A toggle latch on each flank of a drone's belly cover is held by two 2.9 x 9.5 tapping screws. The cover's skin is only 1.4 thick, so the screws need something behind it to bite in.

Datum: the skin's outer face, midway between the screws. They stand 5 above and 5 below it, square to the skin. The latch's base plate is 1 thick and lies outside. Over 18 of height the flank bulges by about 0.4; fore and aft it is almost straight.

If the two latches alone hold the 2.2 kg payload at 3.8 g, each pulls along the skin with 41 N. One design should serve both flanks. That makes 240 a year.

The screws need depth, but only round themselves. So the piece is a thin plate with two bosses, sintered in PA12, which takes tapping screws well.

The plate is 18 x 10 and just under 3 thick. It spreads the latch's 41 N over the bond, and its face follows the flank's bulge, so the adhesive stays an even 0.16.

The bosses are 7.5 across and reach 10 below the outer skin. A 9.5 screw under a 1 thick base ends at 8.5, so its point stays inside. The 2.3 holes run right through, which lets the powder out.

On the other flank the piece sits turned end for end fore and aft. The skin is so nearly straight that way that the bond line takes up the difference, and one part does for both.

The part in build123d (millimetres):

```python
"""Base backing."""

import math
from bisect import bisect
from functools import cache
from itertools import accumulate
from build123d import *

GLUE = 0.16
SHELL = 1.4
NOSE_X = 463
TAIL_X = -809
HULL = [(NOSE_X, 4, 153, 145, 2, 2), (453, 28, 174, 130, 2.1, 2.2), (430, 52, 199, 118, 2.1, 2.4), (390, 71, 223, 109, 2.1, 2.6),
        (320, 88, 248, 102, 2.2, 2.8), (230, 99, 266, 99, 2.2, 2.8), (120, 104, 276, 97, 2.2, 2.8), (0, 103, 277, 96, 2.2, 2.8),
        (-120, 97, 275, 100, 2.2, 2.8), (-240, 85, 271, 111, 2.2, 2.7), (-380, 66, 265, 135, 2.2, 2.5), (-520, 46, 259, 162, 2.2, 2.3),
        (-660, 32, 252, 185, 2.1, 2.1), (TAIL_X, 24, 246, 198, 2, 2)]
DRAFT = 0.03  # spine and keel fall away from the mould's parting by this slope
BAY_TOGGLE_X, BAY_TOGGLE_Z, BAY_CATCH_Z, BACKING = -8, 155, 187, (18, 10, 10)  # on the payload compartment: the middles of base's and catch's screws


def rod(d, a, b):
    way = Vector(b) - Vector(a)
    return Solid.make_cylinder(d / 2, way.length, Plane(a, z_dir=way))


def peg(place, d, z0, z1):
    return place * rod(d, (0, 0, z0), (0, 0, z1))


def rounded(length, width, radius):
    outline = Face(Wire.make_rect(length, width))
    return outline.fillet_2d(radius, outline.vertices())


def upright(face, z0, z1):
    """A plan drawn out between two heights."""
    return Solid.extrude(Pos(0, 0, z0) * face, (0, 0, z1 - z0))


def slab(place, length, width, radius, z0, z1):
    """A plate with round corners about a place's z axis."""
    return place * upright(rounded(length, width, radius), z0, z1)


def between(rows, at):
    """The row at a place, on a smooth curve through the given rows that never overshoots them."""
    steps = [b[0] - a[0] for a, b in zip(rows, rows[1:])]
    rates = [[(v - u) / h for u, v in zip(a, b)] for a, b, h in zip(rows, rows[1:], steps)]
    slopes = [rates[0], *([2 * p * q / (p + q) if p * q > 0 else 0 for p, q in zip(a, b)] for a, b in zip(rates, rates[1:])), rates[-1]]
    k = min(max(bisect([r[0] for r in rows], at) - 1, 0), len(steps) - 1)
    t, h = (at - rows[k][0]) / steps[k], steps[k]
    return [(1 + 2 * t) * (1 - t) ** 2 * a + t * (1 - t) ** 2 * h * p + t * t * (3 - 2 * t) * b + t * t * (t - 1) * h * q
            for a, b, p, q in zip(rows[k], rows[k + 1], slopes[k], slopes[k + 1])][1:]


def evenly(points, count):
    """Points at even steps along a fine polyline."""
    run = [0, *accumulate(math.dist(a, b) for a, b in zip(points, points[1:]))]
    spots = [(min(bisect(run, s := run[-1] * k / count), len(run) - 1) - 1, s) for k in range(count + 1)]
    return [tuple(u + (v - u) * (s - run[i]) / (run[i + 1] - run[i]) for u, v in zip(points[i], points[i + 1])) for i, s in spots]


def oval_points(half, top, bottom, above, below, lean=0.0, mid=None):
    """(y, z) from keel to spine round the left side of a section that is fuller than an ellipse."""
    mid, points = (top + bottom) / 2 if mid is None else mid, []
    for k in range(361):
        across, up = math.sin(k * math.pi / 360), -math.cos(k * math.pi / 360)
        power, high = (above, top - mid) if up > 0 else (below, mid - bottom)
        reach = (abs(across) ** power + abs(up) ** power) ** (-1 / power)
        points.append((half * across * reach, mid + (high - lean * half * across * reach) * up * reach))
    return points


def oval(x, *sizes, past=None, **more):
    """A section across x; with past, only its left half, carried that far over the middle."""
    side = oval_points(*sizes, **more)
    if past is None:
        side = evenly(side, 16)
        ring = [Vector(x, y, z) for y, z in side] + [Vector(x, -y, z) for y, z in side[-2:0:-1]]
        return Wire([Edge.make_spline(ring, periodic=True, parameters=list(range(33)))])
    points = [Vector(x, y, z) for y, z in evenly([(-past, side[0][1] - DRAFT * past), *side, (-past, side[-1][1] + DRAFT * past)], 18)]
    return Wire([Edge.make_spline(points, parameters=list(range(19))), Edge.make_line(points[-1], points[0])])


def hull_row(x, inset=0.0):
    """Half width, top, bottom and fullness of the fuselage at x, a depth under its skin."""
    rows = [(math.sqrt(NOSE_X + 0.2 - r[0]), *r[1:]) for r in HULL]
    here, behind = (between(rows, math.sqrt(NOSE_X + 0.2 - v)) for v in (x, x - 0.01))
    return [here[i] + way * inset * math.hypot(1, (behind[i] - here[i]) * 100) for i, way in enumerate((-1, -1, 1))] + here[3:]


def hull_y(x, z, inset=0.0):
    side = oval_points(*hull_row(x, inset), DRAFT)
    k = bisect([p[1] for p in side], z)
    (y0, z0), (y1, z1) = side[k - 1:k + 1]
    return y0 + (y1 - y0) * (z - z0) / (z1 - z0)


def on_flank(x, z, rake):
    """A place on the fuselage's left side, its z pointing out and its x down, raked back."""
    def at(u, v):
        return Vector(u, hull_y(u, v), v)
    down = at(x - math.sin(math.radians(rake)), z - math.cos(math.radians(rake))) - at(x, z)
    return Plane(at(x, z), x_dir=down, z_dir=(at(x + 1, z) - at(x, z)).cross(down)).location


@cache
def hull(front, back, inset=0.0, past=None):
    """The fuselage between two stations, as a solid."""
    fine = [front + (back - front) * (k / 200) ** 2 for k in range(201)]
    stations = evenly([(x, 2 * hull_row(x)[0]) for x in fine], 20 if front > 440 else round((front - back) / 35) + 3)
    return Solid.make_loft([oval(x, *hull_row(x, inset), lean=DRAFT, past=past) for x, _ in stations])


BAY_BASE_SEAT, BAY_CATCH_SEAT = (on_flank(BAY_TOGGLE_X, z, 0) for z in (BAY_TOGGLE_Z, BAY_CATCH_Z))


def toggle_backing(seat, turn):
    """Bonded inside the skin, it takes a pair of screws; the same piece serves both sides"""
    length, width, depth = BACKING
    screws = [Rot(0, 0, turn) * Pos(x, 0) for x in (-5, 5)]
    with BuildPart() as backing:
        add([slab(Rot(0, 0, turn), length, width, 3, -4.4, 0), *(peg(place, 7.5, -depth, 0) for place in screws)])
        add(seat.inverse() * hull(BAY_TOGGLE_X + 20, BAY_TOGGLE_X - 20, SHELL + GLUE), mode=Mode.INTERSECT)
        add([peg(place, 2.3, -depth - 1, 0) for place in screws], mode=Mode.SUBTRACT)
    return backing.part


@cache
def make_base_backing():
    return toggle_backing(BAY_BASE_SEAT, 0)


result = make_base_backing()
```
